Visible front of an instrument's drawer, white, wiped with ethanol and bleach. Datum: front face of the drawer's inner panel, centre plane, bench (z).

It closes a pocket in the cabinet with half outline (153.5, 15.5), (153.5, 115.5), (119, 161), corner radii 13.5, 23.5 and 13.5, and should show an even gap. Its top must end level with the cabinet's front, 23 mm ahead of datum. The inner panel has a forward rim, at least 2.5 mm inside this part's outer faces, which runs up to the back of the face and should disappear inside this part.

Six 3.5 mm tapping screws come through the inner panel from behind, at (±100, 58), (±100, 90) and (±122, 122), reaching at least 8.5 mm past datum. The four lower ones also hold the drawer's body, whose flat front runs from z 46 to 103. No screw may show.

A separate handle insert sits at z 135, with 0.2 mm clearance all round, in an opening 190 mm wide below, 214 above, 23.5 high, with corner radii 7 below and 2 above. Its face is flush with this part, and a shoulder 4 mm wide bears forward on the back of it. Users pull with up to 40 N. 1,500 a year.

The part is a shallow tray, open to the rear, moulded in PC-ABS V0 with a 3 mm face and a 2.2 mm rim. The outline keeps at least 1.5 mm inside the pocket all round. The rim runs right back to datum, 13.5 mm behind the upright face. One that reached only 6 mm behind the face would cover just the front 3 mm of the inner panel's rim, which stands 10.5 mm ahead of datum where the face is upright and about 20 mm at the top, so most of it would show when the drawer is open.

The face stands upright 13.5 mm ahead of the inner panel up to z 104. From there it leans forward 0.18 mm per mm, which brings the top level with the cabinet and gains about 6 mm of depth where the fingers go.

The pull arrives at the handle's shoulder, behind the face, and leaves through the screws. Six 7 mm bosses run back to the inner panel with 2.9 mm pilot holes. The upper two screws only tie the two panels together; the four lower ones take the whole pull into the drawer's body. It arrives about 55 mm above them and pries the front about z 46, so each screw at z 90 sees about 40 N. The strip above the handle's opening needs the deep rim too: 13 mm high, 3 mm thick and stiffened only by a 6 mm rim (I about 85 mm⁴, E about 2,300 MPa), it would bow 40 × 214³ / (384 × 2,300 × 85) = 5 mm under the full pull, even if that is spread along it and its ends are held fast. The rim run back to datum raises I to about 3,900 mm⁴ and brings this down to about 0.1 mm; ends that turn freely would make it five times as much, still under 1 mm. The pilots stop 3 mm under the face, so nothing shows.

The opening for the insert is a plain window along the pull. Outer edges are rounded 2 mm.

The model, in build123d:

```python
"""Drawer front. x runs from the centre plane, y to the rear, z up from the bench; datum, the inner panel's front face, is at y = 26 (INNER_Y)."""

from functools import cache
from math import radians, sin
from build123d import *

WALL = 3
DRAFT = 1
MOUTH = ((152, 17, 12), (152, 115, 22), (118, 159.5, 12))
THROAT_Y = 36
GASKET_T = 6
SEAL_RIB = (1.2, 3)
SQUEEZE = 1.5
FACE_Y = 12.5
FACE_KNEE = 104
FACE_LEAN = 0.18
PAN_FRONT = THROAT_Y - GASKET_T + SQUEEZE - SEAL_RIB[1]
INNER_Y = PAN_FRONT - 2.5
HANDLE = ((95, -12, 7), (107, 11.5, 2))
HANDLE_Z = 135


def front(y):
    """The plane at y that faces the user: u is x, v is z."""
    return Plane.XZ.offset(-y)


def back(y, x=0, z=0):
    """The plane at y that faces the rear: u is -x, v is z."""
    return Plane((x, y, z), x_dir=(-1, 0, 0), z_dir=(0, 1, 0))


def places(plane, points, lift=0, flip=False):
    """Places on a plane, lifted along its normal, and turned over if flip."""
    return [plane.location * Pos(u, v, lift) * Rot(X=180 * flip) for u, v in points]


def both(*points):
    return [(side * u, v) for side in (1, -1) for u, v in points]


PAN_POINTS, INNER_POINTS = both((100, 58), (100, 90)), both((122, 122))


def outline(points, half=False, grow=0):
    points = [*points, *((-u, v, r) for u, v, r in points[::-1] if half)]
    with BuildSketch() as sketch:
        Polygon(*(p[:2] for p in points), align=None)
        for u, v, r in points:
            if r:
                fillet(sketch.vertices().sort_by_distance((u, v, 0))[0], r)
        if grow:
            offset(amount=grow, kind=Kind.INTERSECTION)
    return sketch.sketch


def prism(plane, shape, depth, draft=0, way=None):
    """The shape drawn on the plane and extruded; it narrows by draft degrees."""
    with BuildPart() as part:
        with BuildSketch(plane):
            add(shape)
        extrude(amount=depth, taper=draft, dir=way or plane.z_dir)
    return part.part


def across(points):
    """A (y, z) outline extruded right across the product."""
    return prism(Plane.YZ.offset(-250), outline(points), 500)


def pins(spots, d, start, end, draft=0):
    """Cylinders or drafted cones along the axes of places, d across at start."""
    low = d - 2 * abs(end - start) * sin(radians(draft))
    axis = Plane((0, 0, start), z_dir=(0, 0, end - start))
    pin = Solid.make_cone(d / 2, low / 2, abs(end - start), axis) if draft else Solid.make_cylinder(d / 2, abs(end - start), axis)
    return [spot * pin for spot in spots]


def behind_face(depth):
    """All that lies more than depth behind the drawer's face, whose upper part leans forward."""
    rise = 90
    return across(((FACE_Y + depth, -20, 0), (70, -20, 0), (70, FACE_KNEE + rise, 0),
                   (FACE_Y + depth - rise * FACE_LEAN, FACE_KNEE + rise, 0), (FACE_Y + depth, FACE_KNEE, 150)))


def handle_window(grow=0):
    return prism(front(30), Pos(0, HANDLE_Z) * outline(HANDLE, True, grow), 30)


def front_room():
    return prism(front(INNER_Y), outline(MOUTH, True, -2.2), 25, DRAFT) & behind_face(WALL)


@cache
def make_drawer_front():
    """Its rim runs back to datum: it hides the inner panel's rim and stiffens the strip above the handle."""
    bosses = places(back(INNER_Y), PAN_POINTS + INNER_POINTS)
    with BuildPart() as face:
        add(prism(front(INNER_Y), outline(MOUTH, True), 25, DRAFT))
        add(behind_face(0), mode=Mode.INTERSECT)
        fillet(Shell([f for f in face.faces() if f.normal_at().Y < -0.9]).edges().filter_by(lambda e: abs(e.center().X) > 1 or not 30 < e.center().Z < 150), 2)
        add([front_room(), handle_window()], mode=Mode.SUBTRACT)
        add([boss & behind_face(1) for boss in pins(bosses, 7, 0, -20, -DRAFT)])
        add([pilot & behind_face(WALL) for pilot in pins(bosses, 2.9, 0, -20, 0.5)], mode=Mode.SUBTRACT)
    return face.part


result = make_drawer_front()
```
